This is the upper left main member of a welded arm that carries a drone's rotor. Take the datum midway between the two upper root bolts, with x outward, y left and z up.

- **Root:** it sits on a bush 36 mm in diameter and 36 mm long, lying along y, centred at (0, 125, 0).
- **Tip:** it ends on a flat plate at (1162, 57, 311). The plate's normal leans 40° inward from straight down.
- **Along it:** cross members and diagonals are welded to its side, the last at x = 995.
- **Room:** motor screws with 13.5 mm washers sit at y = 30 on the plate, and a driver must pass.

At x = 995 it bends under 235 N m. A fin of the same alloy, 4 mm thick and 26 mm deep there, is welded below it and shares that load. The arm lives outdoors. We need 48 a year.

The member is straight, takes welds from several sides and bends near its tip. A round tube suits all three, and stock 6061-T6 needs no tooling for 48 pieces.

I choose 35 × 2.5 mm. It nearly fills the 36 mm bush, and at the tip it clears the motor screws' washers by 57 − 17.5 − 36.75 = 2.75 mm. Alone it would see 235 N m / 1,937 mm³ = 121 MPa beside a weld, which is too much for welded 6061. With the fin the section modulus rises to 3,130 mm³ and the stress falls to 75 MPa.

The tube is sawn to length. A 36 mm hole saw notches the root end so that it wraps the bush. The tip end is cut 35° off square to lie flat on the plate. Only a vent is cut into it besides: the cross members and diagonals carry their own notches, which keeps its wall whole where it bends. Bush and plate close its ends, and without a vent hot gas would blow out through the last weld. So a 3 mm hole is drilled in its underside before welding, 30 mm from the root bolt's axis; it stays open as a drain. It is powder coated with the finished arm.

CAD program (CadQuery, mm):

```python
"""Left chord, in its own frame: the origin is on the root bolt's axis, in the middle of the bush; x runs along the tube to its tip, and z points up, square to the tube."""

import math
import cadquery as cq

UPPER_TUBE = (35, 2.5)
POST = 340  # half the spacing of the posts of the drone's frame
RING_Z = 1305
HUB = 1240
ARM_RISE = 15
ROOT_R, ROOT_HALF, TIP_HALF = 535, 125, 57  # the root bolts; half the upper chords' spacing at root and tip
BUSH_D = 36  # the root bush: diameter
VENT_D, VENT_X = 3, 30  # the vent and drain: its diameter, and its distance from the root bolt's axis
TIP_T = 8
MOTOR_Z = 1705
MOTOR_BEND = 40
MOTOR_BARREL = 85
Y, Z = cq.Vector(0, 1, 0), cq.Vector(0, 0, 1)


def sin(angle):
    return math.sin(math.radians(angle))


def cos(angle):
    return math.cos(math.radians(angle))


def tan(angle):
    return math.tan(math.radians(angle))


POST_R = POST * math.sqrt(2)
HUB_R = HUB * math.sqrt(2)
ROOT_Z = RING_Z + (ROOT_R - POST_R) * tan(ARM_RISE)
BARREL_WAY = cq.Vector(-sin(MOTOR_BEND), 0, -cos(MOTOR_BEND))
MOTOR_AT = cq.Vector(HUB_R, 0, MOTOR_Z)
TIP_BACK = MOTOR_AT + BARREL_WAY * (MOTOR_BARREL + TIP_T)
TIP_R = ROOT_R + (TIP_BACK - cq.Vector(ROOT_R, 0, ROOT_Z)).dot(BARREL_WAY) / cq.Vector(1, 0, tan(ARM_RISE)).dot(BARREL_WAY)

start = cq.Vector(ROOT_R, ROOT_HALF, ROOT_Z)
end = cq.Vector(TIP_R, TIP_HALF, ROOT_Z + (TIP_R - ROOT_R) * tan(ARM_RISE))
length = (end - start).Length
way = (end - start).normalized()
tube_plane = cq.Plane(origin=start, xDir=way, normal=Z - way * Z.dot(way))


def own(direction):
    """A direction in the tube's own frame."""
    return cq.Vector(
        direction.dot(tube_plane.xDir),
        direction.dot(tube_plane.yDir),
        direction.dot(tube_plane.zDir),
    )


spare, wall = UPPER_TUBE
tube = (
    cq.Workplane("YZ")
    .circle(spare / 2)
    .circle(spare / 2 - wall)
    .extrude(length + spare)
)

# The notch for the root bush
notch = (
    cq.Workplane(cq.Plane(origin=(0, 0, 0), normal=own(Y)))
    .circle(BUSH_D / 2)
    .extrude(100, both=True)
)

# The tip lies on the motor barrel's end plate
tip_cut = (
    cq.Workplane(cq.Plane(origin=(length, 0, 0), normal=own(BARREL_WAY * -1)))
    .rect(4 * spare, 4 * spare)
    .extrude(2 * spare)
)

# through the underside only
vent = cq.Workplane("XY").center(VENT_X, 0).circle(VENT_D / 2).extrude(-spare)

result = tube.cut(tip_cut).cut(notch).cut(vent)
```
